A removable hood keeps rain out of the service hatch in a robot's deck. It is made as two halves that meet at the middle; this is the right one.

Datum: the deck's top face at the robot's middle; x forward along the deck, y left, z square to it; mm.

- The hatch runs from x −170 to 246 and out to y −106.
- A fixed post, 120 across, stands at x −15 and leans back 2.2° from square. The hood must come off without removing what is on the post.
- Lifting eyes stand up to 3 above the deck at x 126, y −88.
- M5 nuts sit in the deck at x −206 and 286, y −45.
- A scanner's box starts at x 347.
- A second, smaller hood, split in the same way and with the same hole for the post, is welded on top, half to half. Its top rises toward the front at 10°.
- Rain and sun; 200 a year.

Splitting the hood at the post lets each half slide in from its side, so this one has half of a 125 mm hole, 2.5 mm clear of the post. I cut it from 1.9 mm 5052-H32 and bend it five times.

The top rises from 14 mm at the rear to 35 mm at the front, well above the lifting eyes. Slopes at both ends and a leaning skirt bring it down to the deck. Its foot runs from x −194 to 274 and out to y −148, which overlaps the hatch by at least 24 mm.

A flat tab of 20 mm at each end takes one M5 screw. The holes are 6 mm, to allow for the spread of the bends. The halves stand 0.7 mm apart at the seam, so that they never hold each other off the deck.

Bent sheet alone would shed rain but not keep it out. The 2.5 mm ring round the post and the 0.7 mm seam lie above the hatch, in both hoods, and the bends leave a relief hole of about 9 mm at each outer corner of the top, with a slit from there down to the deck. Water on the deck would also creep under the foot to the hatch.

So I have the corners TIG-welded shut over a copper backing, holes and slits alike, and ground flush. The upper hood's designer is asked to close its corners in the same way, and to run its weld to this hood without a break; the ring in this hood then lies dry beneath it.

Once the halves are on, a hybrid sealant (MS polymer) fills the seams of both hoods and runs round the foot, the tabs and the heads of their screws. It is free of silicone, whose vapour can poison a catalytic methane detector: the robot has two methane detectors just behind the hood.

A split collar of polyurethane rubber, 150 mm across, is clamped to the post over the upper hood's hole and overlaps it by 12.5 mm all round. That hood's top is 10 − 2.2 = 7.8° off square to the post, so the collar's underside is cut to the same slant, which makes it 150 × tan 7.8° = 21 mm taller at the rear than at the front. Rain runs down that top against the front of the collar, so sealant goes round the collar's foot and over its split too.

To take the hood off, one opens the collar and cuts the sealant with a knife; it is laid afresh afterwards. What is on the post stays there.

CAD program (OpenSCAD, mm):

```openscad
// Right cowl.

$fn = 192;

CLEAR_5 = 5.5;
SKIN = 1.9;
SEAM = 0.1;  // each sheet edge stands back by this from a seam
PAN_X = -15;  // the post stands here
DECK_Z = 466;
DECK_SLOPE = 2.2;
COWL_LOW = [[-194, 0], [-160, 14], [241, 35], [274, 0]];
COWL_LOW_Y = [148, 131];
COWL_TAB = 20;
COWL_SEAM = 0.25;
COWL_HOLE_D = 125;
s = -1;  // right
COWL_SCREWS = [for (x = [COWL_LOW[0][0] - 0.6 * COWL_TAB, COWL_LOW[3][0] + 0.6 * COWL_TAB]) [x, s * 45]];
eps = 0.01;

height = max([for (p = COWL_LOW) p[1]]);
rear = COWL_LOW[1];
front = COWL_LOW[2];
middle = [for (p = COWL_LOW) [p[0], s * COWL_SEAM, p[1]]];
edge = [for (p = COWL_LOW)
    [p[0], s * (COWL_LOW_Y[0] + (COWL_LOW_Y[1] - COWL_LOW_Y[0]) * p[1] / height), p[1]]];
tab = [COWL_TAB, 0, 0];

// The first two corners of each later facet are its bend on an earlier one.
facets = [
    [middle[1], edge[1], edge[2], middle[2]],              // top
    [middle[1], edge[1], edge[0], middle[0]],              // rear ramp
    [middle[2], edge[2], edge[3], middle[3]],              // front ramp
    [edge[1], edge[2], edge[3], edge[0]],                  // side wall
    [middle[0], edge[0], edge[0] - tab, middle[0] - tab],  // rear tab
    [middle[3], edge[3], edge[3] + tab, middle[3] + tab]   // front tab
];
parents = [undef, 0, 0, 0, 1, 2];

function unit(v) = v / norm(v);
function frame(o, x, y, z) = [for (i = [0:2]) [x[i], y[i], z[i], o[i]]];

// The metal lies on the upper side of every facet.
function normal(i) =
    let (f = facets[i], n = unit(cross(f[1] - f[0], f[3] - f[0])))
    n[2] > 0 ? n : -n;
function x_dir(i) = unit(facets[i][1] - facets[i][0]);
function y_dir(i) = cross(normal(i), x_dir(i));
function flat(i, p) = [(p - facets[i][0]) * x_dir(i), (p - facets[i][0]) * y_dir(i)];

// Bends, each named by its child facet
function along(c) = x_dir(c);
function into(i, c) =
    let (f = facets[i],
         u = cross(normal(i), along(c)),
         inside = (f[0] + f[1] + f[2] + f[3]) / 4 - facets[c][0])
    u * inside > 0 ? u : -u;
function bend_angle(c) = acos(-(into(parents[c], c) * into(c, c)));
function centre(c) = into(c, c) * normal(parents[c]) > 0 ? 2 * SKIN : -SKIN;
function back(c) = abs(centre(c)) * tan(bend_angle(c) / 2);
function relief(c) = sqrt(2) * back(c) + 1.5 * SKIN;
function is_corner(p) = p == edge[1] || p == edge[2];

// How far a bend stops short of its ends
function corner_gap(c) = sqrt(pow(relief(3), 2) - pow(back(c), 2));
function ramp_gap(c) =
    let (side = facets[parents[c]][1] - facets[c][1],
         lean = atan2(-(side * along(c)), side * into(parents[c], c)))
    back(c) * tan(lean) + SEAM / cos(lean);
function start_gap(c) = is_corner(facets[c][0]) ? corner_gap(c) : SEAM;
function end_gap(c) = is_corner(facets[c][1]) ? corner_gap(c) : ramp_gap(c);

module plate(i) {
    multmatrix(frame(facets[i][0], x_dir(i), y_dir(i), normal(i)))
        linear_extrude(SKIN)
            difference() {
                offset(delta = -SEAM)
                    polygon([for (p = facets[i]) flat(i, p)]);
                for (c = [1:5])
                    if (c == i || parents[c] == i) {
                        u = into(i, c);
                        a = facets[c][0] - along(c) * SKIN;
                        b = facets[c][1] + along(c) * SKIN;
                        polygon([for (p = [a - u, b - u, b + u * back(c), a + u * back(c)]) flat(i, p)]);
                        for (end = [facets[c][0], facets[c][1]])
                            if (is_corner(end))  // corner relief
                                translate(flat(i, end))
                                    circle(relief(c));
                    }
            }
}

// One face of the bend, run on by eps into both plates
function bend_arc(r, c) =
    let (angle = bend_angle(c), way = sign(centre(c)), o = [back(c), centre(c)], steps = 20)
    concat(
        [o + [eps, -way * r]],
        [for (k = [0:steps]) let (t = angle * k / steps) o + r * [-sin(t), -way * cos(t)]],
        [o + r * [-sin(angle), -way * cos(angle)] + eps * [-cos(angle), way * sin(angle)]]
    );

module bend(c) {
    u = into(parents[c], c);
    n = normal(parents[c]);
    p = facets[c][0] + along(c) * start_gap(c);
    q = facets[c][1] - along(c) * end_gap(c);
    inner = bend_arc(abs(centre(c)), c);
    outer = bend_arc(abs(centre(c) - SKIN), c);
    multmatrix(frame((p + q) / 2, u, n, cross(u, n)))
        linear_extrude(norm(q - p), center = true)
            polygon(concat(inner, [for (k = [len(outer) - 1:-1:0]) outer[k]]));
}

module folded() {
    for (i = [0:5])
        plate(i);
    for (c = [1:5])
        bend(c);
}

// The post's axis, seen from the sloping deck, meets the top here.
top_dir = [rear[1] - front[1], 0, front[0] - rear[0]];
post_dir = [-sin(DECK_SLOPE), 0, cos(DECK_SLOPE)];
post = [
    PAN_X * cos(DECK_SLOPE) + DECK_Z * sin(DECK_SLOPE),
    0,
    PAN_X * sin(DECK_SLOPE) - DECK_Z * cos(DECK_SLOPE) - SKIN
];
hole_at = post + post_dir * (((middle[1] - post) * top_dir) / (post_dir * top_dir));

module punch(d, depth = 12) {
    cylinder(d = d, h = depth, center = true);
}

difference() {
    folded();
    translate([hole_at[0], 0, hole_at[2]])
        rotate([0, atan2(top_dir[0], top_dir[2]), 0])
            punch(COWL_HOLE_D);
    for (p = COWL_SCREWS)
        translate([p[0], p[1], 0])
            punch(CLEAR_5 + 0.5);
}
```
